The foot is the fixed end of a robot arm. It joins the first joint's output ring to a mounting plate 81 mm below. We build 120 arms a year.

Datum: the joint's axis at the upper face. The ring has a spigot 100 mm across and 2 mm deep. Sixteen M8 screws on an 86 mm circle reach 18.5 mm below the face, and two 6 mm pins on a 63 mm circle reach 13.5 mm. The joint's housing, 173 mm across at its lower end, turns 1 mm above the face.

From the plate, eight M10 screws on a 150 mm circle reach 18 mm up, and two 8 mm dowels on the same circle, midway between screws, reach 10.5 mm.

Tilting moment and torque both peak at 1,150 N m. A 9 mm cable and a 6 mm hose pass along the axis. Some buyers will bolt the arm to a table, and then the cable must leave sideways.

Everything here is round and centred, so I turn the foot from 6061-T6 in two chuckings: a pot, open below, 173 mm across and flush with the housing above it.

The top is 20 mm thick with a 25 mm bore for cable and hose. Its M8 threads go right through. Below the 2 mm recess the screws hold 16.5 mm, twice their diameter, which suits aluminium. Tilting puts 4 x 1,150 / (16 x 0.086) = 3.3 kN on the worst of them.

The wall runs from 126 to 173 mm. The 150 mm circle lies in its middle and leaves at least 6.5 mm beside each M10 thread. The worst M10 takes 4 x 1,150 / (8 x 0.15) = 3.8 kN.

For use on a table there is a 16 mm side hole, 15 mm above the lower face and midway between two screws, shut by a cap when unused. Threads and dowel holes are made in a jig.

The model, in CadQuery:

```python
"""Arm foot."""

import math
import cadquery as cq

LEAD = 0.5
RECESS = 2
HUB_SCREWS = 8
LINK_SCREWS = 16
PINS = 2
WAY = 25
SPIGOT = 100
LINK_SCREW, LINK_CIRCLE = 8, 86
PIN, PIN_CIRCLE, PIN_DEPTH = 6, 63, 14.5
FOOT_D = 173
FOOT_H = 81
OUTLET_ANGLE = -22.5
OUTLET_UP = 15
FOOT_BORE = 126
FOOT_TOP = 20
FOOT_CIRCLE = 150
FOOT_SCREWS = 8
FOOT_SCREW, FOOT_PITCH, FOOT_THREAD = 10, 1.5, 21
DOWEL_D = 8
DOWEL_DEPTH = 14


def level(z):
    return cq.Workplane("XY", origin=(0, 0, z))


def underside(z):
    return cq.Workplane(cq.Plane((0, 0, z), (1, 0, 0), (0, 0, -1)))


def foot_outlet():
    a = math.radians(OUTLET_ANGLE)
    way = cq.Vector(math.cos(a), math.sin(a), 0)
    origin = way * (FOOT_D / 2) + cq.Vector(0, 0, OUTLET_UP - FOOT_H)
    return cq.Workplane(cq.Plane(origin, cq.Vector(0, 0, 1), way))


# half section, with the pilot recess in the top
foot = (
    cq.Workplane("XZ")
    .polyline([
        (WAY / 2, -RECESS),
        (SPIGOT / 2, -RECESS),
        (SPIGOT / 2, -LEAD),
        (SPIGOT / 2 + LEAD, 0),
        (FOOT_D / 2 - LEAD, 0),
        (FOOT_D / 2, -LEAD),
        (FOOT_D / 2, LEAD - FOOT_H),
        (FOOT_D / 2 - LEAD, -FOOT_H),
        (FOOT_BORE / 2 + LEAD, -FOOT_H),
        (FOOT_BORE / 2, LEAD - FOOT_H),
        (FOOT_BORE / 2, -FOOT_TOP),
        (WAY / 2, -FOOT_TOP),
    ])
    .close()
    .revolve(360, (0, 0, 0), (0, 1, 0))
)

# screw circle and two pins
foot = (
    foot.copyWorkplane(level(0))
    .polarArray(LINK_CIRCLE / 2, 180 / LINK_SCREWS, 360, LINK_SCREWS)
    .hole(LINK_SCREW)
    .copyWorkplane(level(0))
    .polarArray(PIN_CIRCLE / 2, 90 + 180 / HUB_SCREWS, 360, PINS)
    .hole(PIN, PIN_DEPTH)
)

# cable outlet
foot = foot.copyWorkplane(foot_outlet()).pushPoints([(0, 0)]).hole(16, FOOT_D / 4)

# blind threads, with the tap drill two pitches deeper
foot = (
    foot.copyWorkplane(underside(-FOOT_H))
    .polarArray(FOOT_CIRCLE / 2, 0, 360, FOOT_SCREWS)
    .hole(FOOT_SCREW, FOOT_THREAD)
    .copyWorkplane(underside(-FOOT_H))
    .polarArray(FOOT_CIRCLE / 2, 0, 360, FOOT_SCREWS)
    .hole(FOOT_SCREW - FOOT_PITCH, FOOT_THREAD + 2 * FOOT_PITCH)
)

# dowels
foot = (
    foot.copyWorkplane(level(DOWEL_DEPTH - FOOT_H))
    .polarArray(FOOT_CIRCLE / 2, 90 + 180 / FOOT_SCREWS, 360, 2)
    .hole(DOWEL_D, DOWEL_DEPTH)
)

result = foot
```
